On top of a robot's arm, under a window in its plastic cover, the user finds the connections for the gripper. Datum: elbow axis at the top of the supporting frames; x toward the tool; mm.
- Supports: M4 threads at (46, ±40), (122, ±40) and (125, ±20).
- A conduit gland M36 sits on the axis with a lock nut below, and pulls with about 50 N.
- To be carried: lamp and push button (M16), two air fittings (M14), an earth screw, and a 15-pole D-sub mounted from behind, whose plug reaches through 1.5 at most.
- A cable bracket below takes M3 screws at (±27, 22).
- Cover window: 62 round the axis, joined to x 16 to 130, 90 wide; no gap may show. The cover's inside is 97 wide here, its roof 4.5 above the frames; behind the elbow axis it is a round end, 89 wide and centred at x -6.
- A 40 mm square motor with cut corners, centred at (61, 0), ends 11 below; a second one, centred at (111, 0), ends 28 below.
- 200 a year.

The conduit's pull and the hands that push on plugs call for a stiff plate, and the lamp, button and fittings all earth through it. Steel does both: 3 mm DC01, laser cut and zinc plated. It leaves 1.5 mm under the cover's roof.

The outline is an 86 mm disc round the gland joined to a rectangle 94 mm wide that ends at x 135. It reaches under the window's edge all round, by 2 mm at the sides, and keeps 1.5 mm to the cover's walls.

At 3 mm the plate is too thick for the D-sub's plug, so a pocket of 42 x 15 mm is milled from behind and leaves 1.5 mm.

Lamp and air fittings are centred beside the motor, and the button beyond it at x 106, where there is depth for its body. The bracket's M3 holes are tapped in the sheet. The earth point has a hole for a pressed-in M4 nut.

The part in CadQuery (millimetres):

```python
"""User panel."""

import cadquery as cq

CLEARANCE = {3: 3.4, 4: 4.5, 5: 5.5, 6: 6.6, 8: 9}
CLINCH_HOLE = {3: 4.2, 4: 5.4, 5: 6.4}


def grid(xs, ys):
    return [(x, y) for x in xs for y in ys]


def both(size):
    return -size, size


def shifted(points, x, y=0):
    return [(px + x, py + y) for px, py in points]


GLAND_M = 36
BRACKET_W = 64
BRACKET_LEG = 10
BRACKET_HOLES = grid(both((BRACKET_W - BRACKET_LEG) / 2), (22,))
DSUB_CUTOUT = (28.8, 11.4)
DSUB_HOLES = grid(both(16.65), (0,))
DSUB_HOLE = 3.2
DSUB_POCKET, DSUB_POCKET_R, DSUB_WALL = (42, 15), 3.5, 1.5  # the panel is thinned to what the plug can reach through
AIR_M = 14
PANEL_PLAY = 0.3
SIDE_X = 84
SIDE_Y = 48
SIDE_TOP_HOLES = grid(both(38), (-8,))
USER_SCREWS = [(SIDE_X + x, side * (SIDE_Y + y)) for x, y in SIDE_TOP_HOLES for side in both(1)]
CROSS_X = 136
CROSS_TOP_HOLES = grid((-11,), both(20))
USER_SCREWS += shifted(CROSS_TOP_HOLES, CROSS_X)
USER_T, USER_D, USER_X, USER_W = 3, 86, (8, 135), 94
LAMP_AT, BUTTON_AT, USER_DSUB = (36, -22), (106, 0), (96, 26)
USER_AIR, USER_EARTH = [(66, -24), (46, 24)], (22, -37)
LAMP_M = 16


def rounded_plate(width, height, radius, thickness):
    return cq.Workplane("XY").rect(width, height).extrude(thickness).edges("|Z").fillet(radius)


def dsub_cutout(thickness):
    slot = (
        cq.Workplane("XY")
        .slot2D(2 * DSUB_HOLES[1][0] + DSUB_HOLE, DSUB_HOLE)
        .extrude(thickness)
    )
    return rounded_plate(*DSUB_CUTOUT, 2, thickness).union(slot)


def dsub_pocket(thickness):
    """Upward from the back of a panel of that thickness."""
    return rounded_plate(*DSUB_POCKET, DSUB_POCKET_R, thickness - DSUB_WALL)


def user_panel_blank():
    plate = rounded_plate(USER_X[1] - USER_X[0], USER_W, 5, USER_T)
    return (
        cq.Workplane("XY")
        .circle(USER_D / 2)
        .extrude(USER_T)
        .union(plate.translate((sum(USER_X) / 2, 0, 0)))
        .faces(">Z")
        .workplane(origin=(0, 0, 0))
        .pushPoints([(0, 0)])
        .hole(GLAND_M + PANEL_PLAY)
        .pushPoints([LAMP_AT, BUTTON_AT])
        .hole(LAMP_M + PANEL_PLAY)
        .pushPoints(USER_AIR)
        .hole(AIR_M + PANEL_PLAY)
        .pushPoints(USER_SCREWS)
        .hole(CLEARANCE[4])
        .cut(dsub_cutout(USER_T).translate((*USER_DSUB, 0)))
    )


result = (
    user_panel_blank()
    .cut(dsub_pocket(USER_T).translate((*USER_DSUB, 0)))
    .faces(">Z")
    .workplane(origin=(0, 0, 0))
    .pushPoints(BRACKET_HOLES)
    .hole(3)
    .pushPoints([USER_EARTH])
    .hole(CLINCH_HOLE[4])
)
```
